Welding wire reaches the head of our manipulator through a 15 mm conduit along the boom's front. At one point the conduit has to be held above the boom while it climbs toward the nose at 12 degrees. Please design the support.

Datum is the midpoint between two M8 threads in the boom's front face, 19 mm to either side. A 12 mm spacer lies between boom and support.

The conduit's centre passes 58 mm above the datum. It is held by a bought pipe clamp, 42 x 30 mm, with two M6 screws 26 mm apart on a line square to the conduit.

As the boom travels, it passes the carriage's rollers. Their screw heads stand 7 mm in front of the boom's face, from 75 to 93 mm above the datum. Allow 50 N in any direction for the conduit's tug. The air carries flux dust. We need 30 a year.

The support has to pass in front of the roller screws. With the 12 mm spacer behind it, a flat plate clears their heads by 5 mm, so no bend is needed. It is laser cut from 6 mm S235.

The climb of 12 degrees lies in the holes alone. The plate stands upright, and the two M6 threads sit on a line that leans 12 degrees, 58 mm above the bolts. The clamp then follows the conduit and does not kink it. Tapping the plate saves nuts on the side where the rollers pass.

- **60 mm wide, top edge 88 mm above the bolts.** The tilted clamp reaches 19 mm to each side and up to 82 mm, so it lies wholly on the plate.
- **6 mm thick.** A tug of 50 N across the plate bends it at the bolt holes with at most 50 x 58 / (42 x 6²/6) = 12 N/mm².
- **Two 9 mm holes, 38 mm apart**, for the M8 bolts.

The model, in build123d:

```python
"""Short conduit stay. The origin lies midway between the bolt holes on the plate's back, 12 mm in front of the datum on the boom; x points to the nose, y to the boom, z up."""

import math
from build123d import *

CLEAR = {4: 4.5, 5: 5.5, 6: 6.6, 8: 9, 10: 11, 12: 13.5, 16: 17.5}
CONDUIT_D = 15
SMALL_CLAMP = (42, 16, CONDUIT_D, 26, 0)
STAY_W = 60
STAY_T = 6
STAY_BOLT_X = (-19, 19)
STAYS = [(725, 58, 12), (1335, 232, 35)]  # x, clamp above the bolts, slope of the conduit
CUT = Mode.SUBTRACT
FACING = {"+Z": Rot(0, 0, 0), "-Z": Rot(180, 0, 0), "+X": Rot(0, 90, 0), "-X": Rot(0, -90, 0), "+Y": Rot(-90, 0, 0), "-Y": Rot(90, 0, 0)}


def facing(way, x=0, y=0, z=0):
    """A place whose own z points that way."""
    return Pos(x, y, z) * FACING[way]


def ends(span):
    return tuple(sorted(span)) if isinstance(span, tuple) else (-span / 2, span / 2)


def polar(radius, angle):
    return radius * math.cos(math.radians(angle)), radius * math.sin(math.radians(angle))


def circle_of(d, count, first=0):
    return [polar(d / 2, first + 360 * k / count) for k in range(count)]


def pad(axis, sketch, span, mode=Mode.ADD):
    """Extrudes a sketch over a span of the axis."""
    low, high = ends(span)
    plane = {"X": Plane.YZ.offset(low), "Y": Plane.XZ.offset(-high), "Z": Plane.XY.offset(low)}[axis]
    extrude(plane * sketch, amount=high - low, dir=plane.z_dir, mode=mode)


def rod(axis, d, span, *spots, mode=Mode.ADD):
    low, high = ends(span)
    with Locations(*[facing("+" + axis, *point(axis, (low + high) / 2, spot)) for spot in spots or [(0, 0)]]):
        Cylinder(d / 2, high - low, mode=mode)


def point(axis, along, spot):
    k = "XYZ".index(axis)
    return [*spot[:k], along, *spot[k:]]


def hole(axis, d, span, *spots):
    rod(axis, d, span, *spots, mode=CUT)


def slab(axis, u, v, r, span, mode=Mode.ADD):
    """A rectangle with round corners, extruded."""
    (u0, u1), (v0, v1) = ends(u), ends(v)
    with BuildSketch() as outline:
        with Locations(((u0 + u1) / 2, (v0 + v1) / 2)):
            RectangleRounded(u1 - u0, v1 - v0, r)
    pad(axis, outline.sketch, span, mode)


def conduit_stay(rise, slope):
    with BuildPart() as stay:
        slab("Y", STAY_W, (-20, rise + 30), 3, (-STAY_T, 0))
        hole("Y", CLEAR[8], (-STAY_T, 0), *[(x, 0) for x in STAY_BOLT_X])
        hole("Y", 6, (-STAY_T, 0), *[(x, rise + z) for x, z in circle_of(SMALL_CLAMP[3], 2, 90 + slope)])
    return stay.part


result = conduit_stay(*STAYS[0][1:])
```
